Two flat jumper blades, 2.5 x 0.8 mm, plug from above into a copper bar, one each side of a common centre. One spring between them must press each blade outward on the copper with 10 N or more, for 32 A, with one or both in place.

Measured from that centre and down from the bar's top, in mm:

- Each socket is open from 0.8 to 2.2 out, 3.2 wide and 2.1 deep. A groove 2.6 wide in its outer wall goes on to 2.65 and guides the blade.
- The plastic shaft above covers everything nearer than 1.7, so the spring's ends must stay under it.
- Below the bar, a post up to 1.6 wide stands on the centre from 1.2 to 5.2 down. A rounded cradle has its floor 6.1 down.
- The chamber is 5.6 deep across the strip.

Build quantity is 2,000,000 a year, for dry indoor cabinets.

One U of strip serves both blades: its legs rise into the two sockets and its bow passes under the post. It is 0.3 mm extra-hard 301 stainless, blanked, formed on a multi-slide and stress relieved.

The legs are 3 mm wide, so at rest they seat on the copper 0.2 mm each side of the 2.6 mm groove. The groove leaves 0.45 mm behind them, and a 0.8 mm blade pushes a leg in by 0.35 mm. Once the legs are seated, the ends turn inward to about 1.65 mm from the centre (1.82 mm when free), under the shaft's edge, so the blade meets a slope and not a cut end.

The bow widens to 5 mm, where bending is greatest, and has an inside radius of 1.2 mm, four thicknesses. I estimate 24 N for each mm that the legs close together. If they only touched the copper at rest, one blade would get 0.35 x 24 = 8.4 N, 1.6 N short of the need. So the legs splay by 15.3 degrees, which makes the free shape 0.12 mm wider a leg: 4.64 mm across, where the copper leaves 4.4 mm. The model shows this free shape; the sloping ends squeeze the legs in as the spring goes up into the sockets. One blade then gets (0.35 + 0.24) x 24 = 14 N: 14 x 4.4 / 0.075 = 820 MPa in the bow. With both blades in, the estimate is about 1,300 MPa, under the 1,700 MPa from which this strip springs back. The force is to be tested.

The model, in FreeCAD:

```python
"""Jumper spring in its free shape, 0.12 mm wider a leg than the copper on which it seats."""

import math

import FreeCAD as App
import Part
from FreeCAD import Vector

# The splay sets the preload: the free legs are 4.64 across, and the copper closes them to 4.4
JUMPER_T, JUMPER_R, JUMPER_Z, JUMPER_SPLAY, JUMPER_LEG = 0.3, 1.35, -5.8, 15.3, 3.1
JUMPER_WIDTHS, JUMPER_TAPER, JUMPER_KNEE, JUMPER_LEAD = (3, 5), (-2.3, -4.5), 41, 0.8
JUMPER_HEADING = 270 + JUMPER_SPLAY - JUMPER_KNEE
JUMPER_RUNS = [(JUMPER_LEAD, JUMPER_KNEE, JUMPER_R), (JUMPER_LEG, 180 - 2 * JUMPER_SPLAY, JUMPER_R),
               (JUMPER_LEG, JUMPER_KNEE, JUMPER_R), (JUMPER_LEAD, 0, 0)]


def mirrored(points):
    return [(-p[0], *p[1:]) for p in reversed(points)]


def polar(length, angle):
    angle = math.radians(angle)
    return Vector(length * math.cos(angle), 0, length * math.sin(angle))


def strip_path(start, heading, runs, offset=0):
    """Edges of the path in the XZ plane, shifted to its left by offset."""
    start = start + polar(offset, heading + 90)
    edges = []
    for straight, turn, radius in runs:
        end = start + polar(straight, heading)
        edges.append(Part.LineSegment(start, end).toShape())
        if turn:
            bend = radius - offset
            centre = end + polar(bend, heading + 90)
            middle = centre + polar(bend, heading - 90 + turn / 2)
            start = centre + polar(bend, heading - 90 + turn)
            edges.append(Part.Arc(end, middle, start).toShape())
            heading += turn
    return edges


path = strip_path(Vector(0, 0, 0), JUMPER_HEADING, JUMPER_RUNS)
thickness = JUMPER_T
widths = JUMPER_WIDTHS
taper = JUMPER_TAPER

# The middle of the central bend sits at JUMPER_Z
bend = path[len(path) // 2]
start = Vector(0, 0, JUMPER_Z) - bend.valueAt((bend.FirstParameter + bend.LastParameter) / 2)

left = strip_path(start, JUMPER_HEADING, JUMPER_RUNS, thickness / 2)
right = strip_path(start, JUMPER_HEADING, JUMPER_RUNS, -thickness / 2)
first, last = [Part.makeLine(left[i].Vertexes[i].Point, right[i].Vertexes[i].Point) for i in (0, -1)]
strip = Part.Face(Part.Wire(left + [last] + right[::-1] + [first]))
strip.translate(Vector(0, -widths[1], 0))
spring = strip.extrude(Vector(0, 2 * widths[1], 0))

beyond = taper[1] - taper[0]
side = [(widths[0] / 2, taper[0] - 2 * beyond), (widths[0] / 2, taper[0]), (widths[1] / 2, taper[1]), (widths[1] / 2, taper[1] + beyond)]
length = sum(e.Length for e in path)
outline = [Vector(-length, y, z) for y, z in side + mirrored(side)]
blank = Part.Face(Part.makePolygon(outline + outline[:1])).extrude(Vector(2 * length, 0, 0))

result = spring.common(blank).removeSplitter()
Part.show(result)
```
